- In a robot vacuum, dirty air rises through a throat in the floor and must turn to the rear, into the dust bin. This part makes the turn.
- Datum: middle of the throat's rear edge, on its top face; y forward, z up.
- Throat: 58 mm wide, y 0 to 9. Flow 4 l/s, with grit and hair.
- Rear wall of the turn: its front face stands at y 0.7 and leans forward by 1° as it rises. It has an opening 55 mm wide, from z 0 to 10. A foam gasket 2 mm thick seals this part against it and should be squeezed by about 30%.
- Two bosses with 1.7 mm pilot holes at x ±37, y 5.5, tops at z 0.
- The battery's housing begins at y 17, and wires cross at about z 13.
- Suction up to about 1,000 Pa.
- 200,000 a year.

Air that turns a square corner drops its grit there. So the cover is a hood with a sloping front: inside, a 45° face leads the flow from up to rearward. The slope passes 8.6 mm from the throat's rear edge, close to the throat's own 9 mm, so the air keeps its speed through the turn.

The hood is moulded in PC-ABS, with walls of about 2 mm. At 1,000 Pa its roof, 62 mm by less than 10, carries about half a newton, so it needs no ribs. It is 12 mm high and ends at y 11.2, clear of wires and battery.

Its rear face stands at y 2.1 and leans by 1° like the wall opposite. The even gap of 1.4 mm squeezes the 2 mm foam by 31%.

Two ears, 1.6 mm thick, take screws into the bosses. The room is open below and behind, so core and cavity meet along its open end; the walls lean 3° there, and no slide is needed.

CAD program (FreeCAD, mm):

```python
"""Throat cover. Turns the air from the throat back into the bin. The brief's datum lies at (0, 23.5, 24) here."""

import math
import FreeCAD as App
import Part
from FreeCAD import Vector


def twins(*points):
    return [(side * x, y) for x, y in points for side in (1, -1)]


DRAFT = 1.0
SHUT_OFF = 3.0
SKIN = 2.2
RIB = 2.0
THIN = 1.6
CLEAR = {2.0: 2.3, 2.2: 2.5, 2.6: 2.9, 2.9: 3.3}
THROAT = (29, 23.5, 32.5)
WELL = (62, -45, 21)
WELL_TOP = 24
THROAT_TOP, THROAT_REAR, THROAT_SCREWS = 36, 25.6, twins((37, 29))


def band(half, y0, y1, z0, z1, taper):
    """A block that lies evenly about the centre line. It narrows toward z1 by the draft angle, and has its true size at z0."""
    d = (z1 - z0) * math.tan(math.radians(taper))
    # makeWedge narrows along y, so the block is stood up afterwards
    body = Part.makeWedge(-half, z0, -y1, -y1 + d, -half + d,
                          half, z1, -y0, -y0 - d, half - d)
    return body.rotated(Vector(0, 0, 0), Vector(1, 0, 0), 90)


def prism(points, x0, x1):
    """The (y, z) outline extruded from x0 to x1."""
    corners = [Vector(x0, y, z) for y, z in points]
    face = Part.Face(Part.makePolygon(corners + corners[:1]))
    return face.extrude(Vector(x1 - x0, 0, 0))


def slot(xa, xb, y, width, z0, z1):
    """A round-ended tab along x, with its end centres at xa and xb."""
    x0, x1 = min(xa, xb), max(xa, xb)
    r = width / 2
    a, b = Vector(x0, y - r, z0), Vector(x1, y - r, z0)
    c, d = Vector(x1, y + r, z0), Vector(x0, y + r, z0)
    wire = Part.Wire([
        Part.LineSegment(a, b).toShape(),
        Part.Arc(b, Vector(x1 + r, y, z0), c).toShape(),
        Part.LineSegment(c, d).toShape(),
        Part.Arc(d, Vector(x0 - r, y, z0), a).toShape(),
    ])
    return Part.Face(wire).extrude(Vector(0, 0, z1 - z0))


def throat_room():
    front = THROAT[2] + SKIN
    room = band(THROAT[0], WELL[2], THROAT[2], WELL_TOP, THROAT_TOP - RIB, SHUT_OFF)
    return room.cut(prism([(front, WELL_TOP + 1), (front, THROAT_TOP), (front - 11, THROAT_TOP)], -60, 60))


front = THROAT[2] + SKIN
cover = band(THROAT[0] + SKIN, THROAT_REAR, front, WELL_TOP, THROAT_TOP, DRAFT)
cover = cover.cut(prism([(front, WELL_TOP + 4), (front, THROAT_TOP), (front - 8, THROAT_TOP)], -60, 60))
cover = cover.multiFuse([slot(x, x * 0.85, y, 6, WELL_TOP, WELL_TOP + THIN) for x, y in THROAT_SCREWS])
cover = cover.removeSplitter()
cover = cover.cut(throat_room())
for x, y in THROAT_SCREWS:
    cover = cover.cut(Part.makeCylinder(CLEAR[2.2] / 2, THIN + 2, Vector(x, y, WELL_TOP - 1)))

result = cover.removeSplitter()
Part.show(result)
```
